Please design the core of an acetal worm wheel. It hands the wheel's torque to a steel driver, up to 7.7 N m in either direction.

Let z = 0 be the plane where the wheel's teeth end and its brake drum begins. The drum is 30.0 mm across and runs to z = 16. The plastic is moulded round the core and needs at least 1 mm to fill. It must not creep round or work loose when the drum gets hot, about 77 °C.

The driver plugs in from the z = 16 side and reaches back to z = 4. It has eight splines, 22.6 across the tips, 18.4 across the roots, 4 wide, with R0.6 corners. It must slide in blind at assembly. A 13 mm rivet head stands from z = 2 to 4 on the same axis.

Quantity: 100,000 a year.

The drum's 30 mm less 1 mm of plastic a side gives a core 28 across and 16 long. Zinc is die-cast with the spline finished in the die, so nothing is machined, and it carries heat out of the drum better than plastic.

The opening follows the driver with 0.12 mm of play all round and goes right through, which also clears the rivet head. It widens by 1° towards z = 16. That is the core's draft, and it helps the driver in. Each spline carries 7700 / (10.25 × 8) = about 94 N.

Eight recesses in the outside, 3 wide and 1.2 deep, fill with acetal and key it against turning. They lie between the spline tips, where the wall is thickest, and leave 2.9 to 3.5 mm behind their floors. The thinnest wall runs aslant from a recess's corner to the nearest spline's: about 2.2 mm at z = 0 and 1.7 mm at z = 16, which zinc still fills easily. The outside tapers by 1° as well, so the plastic grows from 1.0 to about 1.3 mm along the drum.

The part in build123d (millimetres):

```python
"""Wheel insert."""

from build123d import *

DRUM_L = 16
INSERT_D = 28
RECESS = (2.4, 3)
SPLINES, SPLINE_D, SPLINE_ROOT_D, SPLINE_W, SPLINE_R, SPLINE_PLAY = 8, 22.6, 18.4, 4, 0.6, 0.12


def drafted(outline, start, end, angle):
    """An outline on the XY plane, extruded from the height start to end; it narrows by the angle, or widens if that is negative."""
    with BuildPart() as prism:
        extrude(Pos(0, 0, start) * outline, amount=abs(end - start), dir=(0, 0, end - start))
        walls = [f for f in prism.faces() if abs(f.normal_at().Z) < 0.5]
        draft(walls, Plane((0, 0, start), z_dir=(0, 0, end - start)), angle)
    return prism.part


def spline(play):
    with BuildSketch() as star:
        with PolarLocations(0, SPLINES // 2, angular_range=180):
            Rectangle(SPLINE_D + 2, SPLINE_W + 2 * play)
        Circle(SPLINE_D / 2 + play, mode=Mode.INTERSECT)
        Circle(SPLINE_ROOT_D / 2 + play)
        fillet([v for v in star.vertices() if abs(v.Y) > 1], SPLINE_R)
    return star.sketch


def insert_outline():
    with BuildSketch() as outline:
        Circle(INSERT_D / 2)
        with PolarLocations(INSERT_D / 2, SPLINES, start_angle=180 / SPLINES):  # recesses key the plastic
            RectangleRounded(*RECESS, SPLINE_R, mode=Mode.SUBTRACT)
    return outline.sketch


with BuildPart() as insert:
    add(drafted(insert_outline(), 0, DRUM_L, 1))
    add(drafted(spline(SPLINE_PLAY), 0, DRUM_L, -1), mode=Mode.SUBTRACT)

result = insert.part
```
